The frame is the middle of a servo motor's housing. It holds the stator and leads about 75 W of its heat to the front casting. Depths run rearward from the frame's front end.

- Stator: steel, 74.03 to 74.12 mm across and 45 mm long, front face at 7 mm. It must stop there and stay tight.
- End castings: 62 mm apart, 80 mm across their flats, each with a round spigot 73.97 mm across and 4 mm long that carries an O-ring.
- Four M4 tie screws pass at (±22, ±35) mm.
- Four mounting screws at (±31.8, ±31.8) mm need a clear radius of 6 mm for heads and key.
- A 3 mm key pin stands 1 mm into the bore, on the +x side at 48 mm.
- An earth terminal with a 3.05 mm knurled shank, 3.4 mm long, stands on top at x = 9.1, depth 54.6 mm.
- Reaction torque: 7.1 N m.
- IP65, 40 °C air. 12,000 a year.

Everything outside runs straight from end to end, so the frame is an extruded 6063-T6 profile. 12,000 pieces use some 740 m of it a year, enough for a die of its own. The section is a cross: R6 reliefs clear the mounting screws and leave 2 mm of wall to the bore, against 3 mm at the flats.

Eight 4.5 mm holes run through. Four take the tie screws, and four idle ones even out the walls.

One 74 H7 bore seats the stator and both spigots, so they share an axis. The frame is heated to take the stator in. A stator of 74.03 to 74.12 mm would overlap the bore by only 0 to 0.12 mm when cold, and at 100 °C the aluminium outgrows the steel by 0.07 mm, so it could come loose. The stator's designer is therefore asked for 74.11 to 74.14 mm across, measured with its segments pressed shut. That overlaps by 0.08 to 0.14 mm cold and still by 0.01 to 0.07 mm at 100 °C. Should the grip ever fail, the pin takes the torque. The stator stops at 7 mm, in the rounded corner behind a land 73.2 mm across and 1.2 mm long. Both mouths are chamfered 0.3 mm for the O-rings. The pin's hole is 2.98 mm and the terminal's 3 mm, both for a press fit. Paint covers the outside, with the fits masked.

The part in CadQuery (millimetres):

```python
"""Frame. z runs rearward from its front end, and y up.

Sizes that end in _AT are depths behind the motor's mounting face, which lies 17 mm ahead of that end.
"""

import math
import cadquery as cq

FLANGE = 80
HALF = FLANGE / 2
BOLT_CIRCLE = 90
BOLT_XY = BOLT_CIRCLE / 2 * math.cos(math.radians(45))
EDGE = 0.3
RELIEF_R, LOBE_R = 6, 3.5
ARM = BOLT_XY - RELIEF_R
FRAME_AT = 17
BRACKET_AT = 79
FRAME_L = BRACKET_AT - FRAME_AT
FRAME_BORE, LAND_D, LAND_L = 74, 73.2, 1.2  # the boring tool leaves R0.4, undrawn, in the corner behind the land; the stator stops in it, 0.2 off the land
SPIGOT_L = 4
TIE_X = 22
TIE_Y = 35
TIE_HOLE = 4.5
TIE_HOLES = [(sx * TIE_X, sy * TIE_Y) for sx in (1, -1) for sy in (1, -1)]
IDLE_HOLES = [(y, x) for x, y in TIE_HOLES]  # they even out the walls
STACK_AT = 24
STATOR_PIN, STATOR_PIN_HOLE, STATOR_PIN_AT = (3, 4), 2.98, 65  # a key that guides the stator in, and takes the torque should a hot frame lose its grip
EARTH_X = 9.1
EARTH_AT = 71.6
EARTH_SHANK = (3, 3.4)


def frame_bore_profile():
    """From the rear mouth to the front one: stator seat, land, seat of the front spigot."""
    r, stop = FRAME_BORE / 2, STACK_AT - FRAME_AT - 0.2
    return [(r + EDGE, FRAME_L), (r, FRAME_L - 0.8), (r, stop), (LAND_D / 2, stop), (LAND_D / 2, stop - LAND_L), (r, SPIGOT_L + 0.5), (r, 0.8), (r + EDGE, 0)]


bore = (
    cq.Workplane("XZ")
    .polyline([(0, FRAME_L), *frame_bore_profile(), (0, 0)])
    .close()
    .revolve(360, (0, 0), (0, 1))
)
stator_pin_hole = (
    cq.Workplane("YZ", origin=(HALF, 0, STATOR_PIN_AT - FRAME_AT))
    .circle(STATOR_PIN_HOLE / 2)
    .extrude(-STATOR_PIN[1])
)
earth_hole = (
    cq.Workplane("XZ", origin=(EARTH_X, HALF, EARTH_AT - FRAME_AT))
    .circle(EARTH_SHANK[0] / 2)
    .extrude(6)
)

frame = (
    cq.Workplane("XY")
    .rect(FLANGE, 2 * ARM)
    .extrude(FRAME_L)
    .union(cq.Workplane("XY").rect(2 * ARM, FLANGE).extrude(FRAME_L))
    .edges("|Z and (not (<X or >X or <Y or >Y))")
    .fillet(RELIEF_R)
    .edges("|Z and (<X or >X or <Y or >Y)")
    .fillet(LOBE_R)
    .faces(">Z")
    .workplane(origin=(0, 0, 0))
    .pushPoints(TIE_HOLES + IDLE_HOLES)
    .hole(TIE_HOLE)
    .cut(bore)
    .cut(stator_pin_hole)
    .cut(earth_hole)
)

result = frame
```
